At the top of a 32 A circuit breaker, this conductor takes the current from the installer's wire to a braid. Datum: the plane of the clamp screw's tip and the screw's axis, which points backward.
- A steel cage, 9.4 mm wide inside and 9 mm long, pulls the wire forward against the part while the screw bears on its front. When open, the cage's floor is 8.6 mm behind the datum, and 7.4 mm of that must stay free for wire up to 25 mm² or a 4 x 1.5 mm comb pin.
- The screw's tip is 4 mm across. At 3 N m it pushes with 3 / (0.2 x 0.005) = 3,000 N.
- The case's end wall is 6 mm above the axis. Below the clamp, the way inward is a passage 5.9 to 7.6 mm under the axis.
- A 6 mm² braid is welded on from below, 7 mm behind the datum.
- Copper wires must not corrode the joint. Losses should be small.
- 2,000,000 a year.

The clamp leaves 8.6 - 7.4 = 1.2 mm for the conductor, so I form it from copper strip of that thickness, 7.6 mm wide. It passes through the 9.4 mm cage with 0.9 mm a side.

One right-angle bend does the rest. The upright jaw is 13.4 mm high and stands out beyond both ends of the 9 mm cage, so the case can hold it top and bottom. The foot runs 9.5 mm backward through the passage and offers its underside to the braid. Since the braid is flexible, a stiff wire's pull ends at this plate.

The section is 9.1 mm². Over some 15 mm of path it has 0.000017 x 15 / 9.1 = 0.028 milliohm and loses 0.03 W at 32 A.

Under the screw the pressure is 3,000 / 12.6 = 240 MPa, near the yield of half-hard copper. I expect a shallow dent, to be checked on samples. Tin plating keeps the wire's contact face from oxidising.

The part in OpenSCAD (millimetres):

```openscad
// Upper terminal plate. X points forward, Y up.
// The origin is the middle of the jaw's top end, 0.6 behind the screw's tip and 5.9 above its axis.
// The sizes below count from the case: X from its rear face on the rail, Y from its middle.

$fn = 96;

HEIGHT = 82;
WALL = 1.5;
PLAY = 0.1;
END = HEIGHT / 2;
JAW = 24;
STRIP_T = 1.2;
STRIP_W = 7.6;
STRIP_R = 1;
JAW_X = JAW - STRIP_T / 2;
JAW_END = END - WALL - PLAY;
JAW_ROOT = 26.6;
UPPER_PLATE = [[JAW_X, JAW_END], [JAW_X, JAW_ROOT], [14.5, JAW_ROOT]];

// Points of an arc about centre c, from angle a to angle b.
function arc(c, r, a, b, n = $fn / 4) =
    [for (i = [0:n]) let (w = a + (b - a) * i / n) c + r * [cos(w), sin(w)]];

// An L of even thickness t, down and then to -x along the three points,
// with inside radius r at the corner.
module band(points, t, r) {
    start = points[0];
    corner = points[1];
    end = points[2];
    c = corner + (r + t / 2) * [-1, 1];

    polygon(concat(
        [start + [t / 2, 0], start - [t / 2, 0]],
        arc(c, r, 0, -90),
        [end + [0, t / 2], end - [0, t / 2]],
        arc(c, r + t, -90, 0)
    ));
}

module bent(line, t, width, r) {
    linear_extrude(height = width, center = true)
        band([for (point = line) point - line[0]], t, r);
}

bent(UPPER_PLATE, STRIP_T, STRIP_W, STRIP_R);
```
